- Spans a robot's 45 kg battery and carries what sits above it.
- Datum: base plate's top, battery's centre. "Ahead" is the side from which the battery slides in.
- Battery: 522 wide, 240 deep, top at 224; it needs 8 mm or more of headroom and a stop behind.
- Base threads, M6: 287 each side, at 92 ahead and 18 behind.
- On top: control box, M4 at 0 and 140 each side, 24 ahead; vacuum fan, three M6 screws from below on a 55 radius about 130 left, 45 behind. Together about 14 kg. Beside the fan a tank's overhang, up to 13 kg, rests on a foam pad 220 wide and 40 deep, centred 112 right, 51 behind.
- Battery clamps, M5: 250 each side, 39 ahead. Keepers, M4: 252 each side, 82 and 102 ahead.
- Limits: a tank above at 246 and behind at 128; a silencer on the base from 53 behind, 290 left.
- Damp air; 300 a year.

A table over the battery can be one folded sheet: two feet, two legs and a top in 4 mm S235, laser-cut, bent, then tapped and powder-coated. It needs no welding and no tool.

The legs stand 532 apart inside, 5 mm clear of the battery on each side. The top's underside is at 235, which gives 11 mm of headroom. Its upper face at 239 stays 7 below the tank.

At the back the top turns down by 28 mm. This lip stops the battery with 1 mm of play, and stiffens the top. Even without it, the whole 270 N of box, fan and tank in mid-span sags only 270 × 536³ / (48 × 210,000 × 1,248) = 3.3 mm. Most of that load lies 110 to 140 off the middle, which brings the sag to about 2.5 mm and leaves 8.5 mm of headroom.

The feet, and the lowest part of the legs, end 38 behind the centre, short of the silencer. The 4 mm top is thick enough to tap M4 and M5 for box, keepers and clamps. The fan's screws pass through from below.

CAD program (build123d, mm):

```python
"""Battery bridge. Carries the control box and the fan. The battery slides in under it from the front, up to its lip.

The origin lies on the floor, 238 below the base plate's top and 223 behind the battery's centre. Ahead is -y, left is +x.
"""

import math
from build123d import *

SIDES = (1, -1)  # the robot's left, then its right
CLEAR = {3: 3.4, 4: 4.5, 5: 5.5, 6: 6.6, 8: 9}  # clearance holes, ISO 273
HEIGHT = 1035
PLATE = 8
BASE_Z = 230
BASE_TOP = BASE_Z + PLATE
FAN_X = 130
FAN_Y = -178
FAN_FEET_R = 55
BATTERY, BATTERY_Y, BATTERY_PLAY, HEADROOM = (522, 240, 218), -223, 1, 11
RUNNER = (40, 250, 6)
CLAMP_AT = (250, -262)
BATTERY_Z = BASE_TOP + RUNNER[2]
BRIDGE_T, BRIDGE_X, BRIDGE_FOOT, BRIDGE_LIP = 4, 268, 32, 26
BRIDGE_TOP = BATTERY_Z + BATTERY[2] + HEADROOM + BRIDGE_T
BRIDGE_SCREW_X, BRIDGE_SCREW_Y = 287, (-315, -205)
KEEPER_X = 252
KEEPER_SCREW_Y = (-325, -305)
BOX_SCREW_X = (-140, 0, 140)
BOX_SCREW_Y = -247


def both(x, *ys):
    """Points on the left and on the right."""
    return [(side * x, y) for side in SIDES for y in ys]


def ring_of(radius, count, start=0, about=(0, 0)):
    turns = [math.radians(start + 360 * k / count) for k in range(count)]
    return [(about[0] + radius * math.cos(t), about[1] + radius * math.sin(t)) for t in turns]


def holes(d, points, plane=Plane.XY):
    """Through holes in the part that is being built. A tapped hole has its thread's major diameter."""
    with Locations(*(plane.location * Pos(*p) for p in points)):
        Cylinder(d / 2, 2 * HEIGHT, mode=Mode.SUBTRACT)


def folded(points, t):
    """The section of a sheet along a middle line, bent with an inside radius of one thickness."""
    line = [Vector(p) for p in points]
    ways = [(b - a).normalized() for a, b in zip(line, line[1:])]
    normals = [Vector(-w.Y, w.X) for w in ways]
    mitres = [normals[0], *((a + b) / (1 + a.dot(b)) for a, b in zip(normals, normals[1:])), normals[-1]]
    left, right = ([p + m * (side * t / 2) for p, m in zip(line, mitres)] for side in SIDES)
    with BuildSketch() as section:
        Polygon(*right, *reversed(left), align=None)
        for k, (a, b) in enumerate(zip(ways, ways[1:]), 1):
            inner, outer = (left[k], right[k]) if a.cross(b).Z > 0 else (right[k], left[k])
            fillet(section.vertices().sort_by_distance(outer)[0], 2 * t)
            fillet(section.vertices().sort_by_distance(inner)[0], t)
    return section.sketch


def room(x, y, z):
    """A box from three ranges."""
    return Solid.make_box(x[1] - x[0], y[1] - y[0], z[1] - z[0], Plane((x[0], y[0], z[0])))


FAR = (-600, 600)


def mirrored(half):
    """A whole outline from its half at +x."""
    return [*half, *((-x, y) for x, y in reversed(half))]


BRIDGE_SCREWS = both(BRIDGE_SCREW_X, *BRIDGE_SCREW_Y)
BOX_SCREWS, KEEPER_SCREWS = [(x, BOX_SCREW_Y) for x in BOX_SCREW_X], both(KEEPER_X, *KEEPER_SCREW_Y)
FAN_FEET = ring_of(FAN_FEET_R, 3, 90, (FAN_X, FAN_Y))

t, top, foot = BRIDGE_T, BRIDGE_TOP - BRIDGE_T / 2, BASE_TOP + BRIDGE_T / 2
lip = BATTERY[1] / 2 + BATTERY_PLAY + t / 2
with BuildPart() as bridge:
    with BuildSketch(Plane.XZ.offset(-BATTERY_Y)):
        add(folded(mirrored([(BRIDGE_X + BRIDGE_FOOT, foot), (BRIDGE_X, foot), (BRIDGE_X, top)]), t))
    extrude(amount=lip - 1.5 * t, both=True)
    with BuildSketch(Plane.YZ):
        add(folded([(BATTERY_Y + lip, top - BRIDGE_LIP), (BATTERY_Y + lip, top), (BATTERY_Y, top)], t))
    extrude(amount=BRIDGE_X - 4 * t, both=True)
    add(room(FAR, (BRIDGE_SCREW_Y[1] + 20, 0), (0, BASE_TOP + 4 * t)), mode=Mode.SUBTRACT)  # the feet end ahead of the silencer
    holes(CLEAR[6], BRIDGE_SCREWS + FAN_FEET)
    holes(4, BOX_SCREWS + KEEPER_SCREWS)
    holes(5, both(*CLAMP_AT))

result = bridge.part
```
